A humanoid's torso is a box, and this is its top: both arms and the neck stand on it. Fifty are needed a year. x runs across from the centre, y backward from the waist axis, and depth down from the top face, in mm.

- Shoulder brackets: M6 screws at x = ±70 and ±92, y = -31 and 71, with a 5 mm dowel at x = ±81 between each pair.
- Neck post: M5 screws at x = ±10, y = 58 and 73.
- Side sheets at x = ±102, M4 screws at y = -42 and 82. Front lid at y = -69 and back panel at y = 99, M4 screws at x = ±55. All are 5 deep.
- A 4 mm partition, 188 wide, stands below at y = 28 to 32. Its top edge is 8.2 deep and must be held.
- Arm and neck cables rise near x = ±40, y = 76, with their plugs on.
- Each shoulder drive twists its bracket about the x axis with up to 120 N m.

The twist of 120 N m reaches the deck through screw rows 102 mm apart: 120 / 0.102 = 1,180 N, or about 590 N on each M6. An arm held out sideways with its load asks more: about 135 N m over the deck's side edge, or nearly 2 kN on each inner M6. The threads matter more than the plate's bending, so I mill it from 7075 aluminium, 10 mm thick. The M6 screws then have up to 10 mm of thread, and the M4 screws in the edges keep 3 mm of metal above and below.

The plate fills the box, 204 x 168 mm, and squares up all four walls. A groove 4.2 mm wide and 2 mm deep in the underside holds the partition's edge without screws. The shoulder dowels are pressed into this piece, so the brackets drop on in line and can be lifted off again. Two 22 mm holes pass the cables with their plugs. Everything except the groove and the edge threads is cut from above.

CAD program (CadQuery, mm):

```python
"""Shoulder deck. z points up from the waist's output face, so the deck's top face lies at z = 314 and its underside at z = 304."""

import cadquery as cq

DOWEL_PRESS = 0.03  # in aluminium
PITCH = {4: 0.7}  # ISO 261 coarse

SHOULDER_Y = 20
BOX_HALF = 102
BOX_FRONT = -69
BOX_BACK = 99
BOX_SHEET = 3
DECK_Z = (304, 314)
BACK_SHEET, PARTITION_Y, PARTITION, PARTITION_HALF, GROOVE = 2, 28, 4, 94, 2
BOX_ROW = sum(DECK_Z) / 2
BOX_SCREW, BOX_SCREW_LENGTH, BACK_SCREW_LENGTH = 4, 10, 8
BOX_SCREWS = [(y, BOX_ROW) for y in (-42, 82)]
LID_SCREWS = BACK_SCREWS = [(x, BOX_ROW) for x in (-55, 55)]
DECK_PORTS, DECK_PORT_D = [(-40, 76), (40, 76)], 22
SHOULDER_FOOT_SCREWS = [(x, SHOULDER_Y + y) for x in (-92, -70, 70, 92) for y in (-51, 51)]
SHOULDER_DOWEL, SHOULDER_DOWELS = 5, [(x, SHOULDER_Y + y) for x in (-81, 81) for y in (-51, 51)]
NECK_FOOT_SCREWS = [(x, y) for x in (-10, 10) for y in (58, 73)]

# Threads are drilled four pitches past the screws' tips.
BOX_DEPTH = BOX_SCREW_LENGTH - BOX_SHEET + 4 * PITCH[BOX_SCREW]
BACK_DEPTH = BACK_SCREW_LENGTH - BACK_SHEET + 4 * PITCH[BOX_SCREW]

right = cq.Workplane("YZ", origin=(BOX_HALF, 0, 0))
left = cq.Workplane("YZ", origin=(-BOX_HALF, 0, 0))
front = cq.Workplane("XZ", origin=(0, BOX_FRONT, 0))
back = cq.Workplane("XZ", origin=(0, BOX_BACK, 0))
top = cq.Workplane("XY", origin=(0, 0, DECK_Z[1]))

groove = (
    cq.Workplane("XY", origin=(0, PARTITION_Y + PARTITION / 2, DECK_Z[0]))
    .box(2 * (PARTITION_HALF + 2), PARTITION + 0.2, 2 * GROOVE)
    .edges("|Z")
    .fillet(2)
)

deck = (
    cq.Workplane("XY", origin=(0, (BOX_FRONT + BOX_BACK) / 2, DECK_Z[0]))
    .rect(2 * BOX_HALF, BOX_BACK - BOX_FRONT)
    .extrude(DECK_Z[1] - DECK_Z[0])
    .edges("|Z")
    .fillet(6)
    .cut(groove)
)

# Tapped holes in the four sides
deck = (
    deck.copyWorkplane(right)
    .pushPoints(BOX_SCREWS)
    .circle(BOX_SCREW / 2)
    .cutBlind(-BOX_DEPTH)
    .copyWorkplane(left)
    .pushPoints(BOX_SCREWS)
    .circle(BOX_SCREW / 2)
    .cutBlind(BOX_DEPTH)
    .copyWorkplane(front)
    .pushPoints(LID_SCREWS)
    .circle(BOX_SCREW / 2)
    .cutBlind(-BOX_DEPTH)
    .copyWorkplane(back)
    .pushPoints(BACK_SCREWS)
    .circle(BOX_SCREW / 2)
    .cutBlind(BACK_DEPTH)
)

# Through holes for the shoulders, the neck and the cables
deck = (
    deck.copyWorkplane(top)
    .pushPoints(SHOULDER_FOOT_SCREWS)
    .hole(6)
    .copyWorkplane(top)
    .pushPoints(NECK_FOOT_SCREWS)
    .hole(5)
    .copyWorkplane(top)
    .pushPoints(SHOULDER_DOWELS)
    .hole(SHOULDER_DOWEL - DOWEL_PRESS)
    .copyWorkplane(top)
    .pushPoints(DECK_PORTS)
    .hole(DECK_PORT_D)
)

result = deck
```
